This door is the floor of the coin store in a toy slot machine, and drops the coins on a win. The store is 61 mm wide inside at the front and 60 at the back. Taking the hinge line as datum, its front wall is 41.6 mm forward and its back wall 4 mm behind. The hinge is a 4 mm steel pin across the store. Shut, the door slopes 12° down to the front; it then falls another 72° and must let coins of 31 mm diameter pass. A latch outside the right wall, 3.5 to 6.5 mm from the wall's inner face, holds and lifts it by a grooved 3 mm steel pin, 16 long, parallel to the hinge and 10 mm from it, 6° below the level towards the front. The door carries up to 300 g of coins. Dry indoor use, 50,000 a year.

The load is small: 3 N at mid-length turns the door about its hinge with about 60 N mm, which the latch's pin, 10 mm from the hinge, holds with 6 N. Even if the 10 mm of plate over the pin's boss, which the pin's hole thins from 2 mm to 1.65, took all of this as bending, it would see 13 MPa; ABS yields at about 40. Moulding and clearances therefore set the shape.

The plate is 59.4 mm wide, 0.8 clear on each side at the front and 0.4 at the hinge, and ends 0.7 mm short of the front wall. It lies above the hinge pin, so coins slide over a smooth face. Fully open it hangs 84° below level and leaves 33 mm in front of it, enough for the largest coin.

Two lugs, each 7 mm long, stand at the ends of the hinge line and turn on the pin with 4.25 mm bores. Set wide apart, they keep the door square.

A third boss at the right holds the latch's pin in a blind hole 8.2 mm deep. The floor of the hole sets how far the pin stands out: 7.8 mm, which reaches past the latch. Slides from both sides of the mould form the holes.

CAD program (CadQuery, mm):

```python
"""Trapdoor, drawn with its plate level.

The hinge line is the z axis; the front lies toward -x and up is y.
z runs to the right, from 35 mm inside the store's right wall.
"""

import math
import cadquery as cq


def polar(r, angle):
    return r * math.cos(math.radians(angle)), r * math.sin(math.radians(angle))


WALL = 2.4
PLAY = 0.2
LOWER_Y = -42.5
SUNK = 1.5
BOX_WALL = 2
ROD_D = 4
RUN_D = 4.25
CRANK_X = 40
BOX = (-26, 35, 3.8, 103)
HINGE = (3, 70)
PIN_D = 3
DOOR_SLOPE = 12
ARM_R = 10
ARM_ANGLE = 186
BOX_FRONT = LOWER_Y + SUNK + WALL + 0.2
DOOR_CRANK = polar(ARM_R, ARM_ANGLE - DOOR_SLOPE)


def level(z):
    return cq.Workplane("XY", origin=(0, 0, z))


left, right, under = BOX[0] + 0.8, BOX[1] - 0.8, ROD_D / 2 + PLAY
reach = (HINGE[0] - BOX_FRONT - 1.4) / math.cos(math.radians(DOOR_SLOPE))

door = (
    cq.Workplane("XZ", origin=(0, under, 0))
    .center((3.7 - reach) / 2, (left + right) / 2)
    .rect(3.7 + reach, right - left)
    .extrude(-BOX_WALL)
    .edges("|Y")
    .fillet(1)
)

for (x, y), r, start, end in (
    ((0, 0), 3.5, left, left + 7),
    ((0, 0), 3.5, right - 7, right),
    (DOOR_CRANK, 3.1, right - 10, right),
):
    lug = (
        level(start)
        .moveTo(x - r, y)
        .threePointArc((x, y - r), (x + r, y))
        .lineTo(x + r + 0.05, under + 0.5)
        .lineTo(x - r - 0.05, under + 0.5)
        .close()
        .extrude(end - start)
    )
    door = door.union(lug)

door = door.cut(level(left).circle(RUN_D / 2).extrude(right - left))
door = door.cut(
    level(right).center(*DOOR_CRANK).circle(PIN_D / 2).extrude(CRANK_X - 14 - right)
)  # blind: its floor sets how far the latch's pin stands out

result = door
```
